- Cushions the return end of an air slide's stroke, between the fixed body and the moving end plate.
- Body pocket, measured from the body's front face: 12 mm diameter, 4 mm deep, undercut to 13.2 mm from 2 mm down.
- The end plate's flat back must come to rest 2.5 mm in front of that face.
- Other parts touch if the plate overruns by 2.1 mm.
- Load: 530 N held at 0.7 MPa, after an impact of up to 0.24 J, at every stroke.
- Surroundings: -10 to 60 °C, some grease.
- It must go in by hand and stay in without glue.
- 3,000 a year.

An elastic button does this job, and polyurethane stands repeated knocks and grease. It is injection moulded, parted on the crest of its bead.

The head stands 3 mm out, which sets where the plate first touches; the held load then sinks it to where the plate rests. A 2.5 mm head would rest too low. I would expect about 1.2 mm of squeeze from it in a knock, which means a stiffness of about 2 × (240 N mm + 530 N × 1.2 mm) / (1.2 mm)² = 1,200 N/mm, so the held load would sink it by 0.4 mm and the plate would rest about 2.1 mm in front of the body, not 2.5 mm. The 3 mm head is softer, about 1,200 N/mm × 2.5 / 3 = 1,000 N/mm. It sinks about 530 N / 1,000 N/mm = 0.5 mm, so the plate rests about 2.5 mm in front of the body, which the test must confirm too. Its face is 11.3 mm across inside the chamfer, so the held load is 530 N / 100 mm² = 5.3 MPa. In a knock, at 1.4 mm it takes up 1,000 N/mm × (1.4 mm)² / 2 = 980 N mm, which matches 240 N mm + 530 N × 1.4 mm. So I expect about 1.4 mm of squeeze, inside the 2.1 + 0.5 = 2.6 mm available; a test must confirm it.

The stem is 12.3 mm, a light squeeze in the pocket. Below it a 13 mm bead snaps behind the 2 mm land, led in by a taper. A 4 mm hole, 3 mm deep from underneath, lets the bead fold inward as it passes the land. The stem's end stands on the pocket floor, so the bead carries no impact.

The part in OpenSCAD (millimetres):

```openscad
// End bumper. z = 0 lies in the body's front face.

$fn = 96;

LENGTH = 108;
EDGE = 0.3;  // broken edges
LEAD = 0.5;  // lead-in chamfers
BODY_L = 90.5;
BODY_X = LENGTH - BODY_L;
BUMPER_D = 12;
BUMPER_SUNK = 4;
PLATE_T = 15;
SETTLE = 0.5;  // the held load sinks the head by this much; it is drawn free
// stem oversize in its pocket; the cored hole is CORE_PIN + 1 wide
SQUEEZE = 0.3;
CORE_PIN = 3;
// the bead snaps behind the pocket's land
BEAD = 0.5;
BEAD_LEAD = 1;
BEAD_LAND = 2;
BEAD_PLAY = 0.2;
eps = 0.01;

// (radius, z) of a plug under z = 0: lead-in, bead and the stem's start
function plug_stem(d, length) =
    let (r = (d + SQUEEZE) / 2, crest = d / 2 + BEAD, neck = -BEAD_LAND - BEAD_PLAY)
    [
        [0, -length],
        [d / 2 - EDGE, -length],
        [crest, BEAD_LEAD - length],
        [crest, neck],
        [r, neck]
    ];

module plain_hole(d, depth) {
    translate([0, 0, -eps])
        cylinder(d = d, h = depth + eps);
}

module bumper() {
    r = (BUMPER_D + SQUEEZE) / 2;
    top = BODY_X - PLATE_T + SETTLE;

    difference() {
        rotate_extrude()
            polygon(concat(
                plug_stem(BUMPER_D, BUMPER_SUNK),
                [[r, top - LEAD], [r - LEAD, top], [0, top]]
            ));
        translate([0, 0, -BUMPER_SUNK])
            plain_hole(CORE_PIN + 1, BUMPER_SUNK - 1);
    }
}

bumper();
```
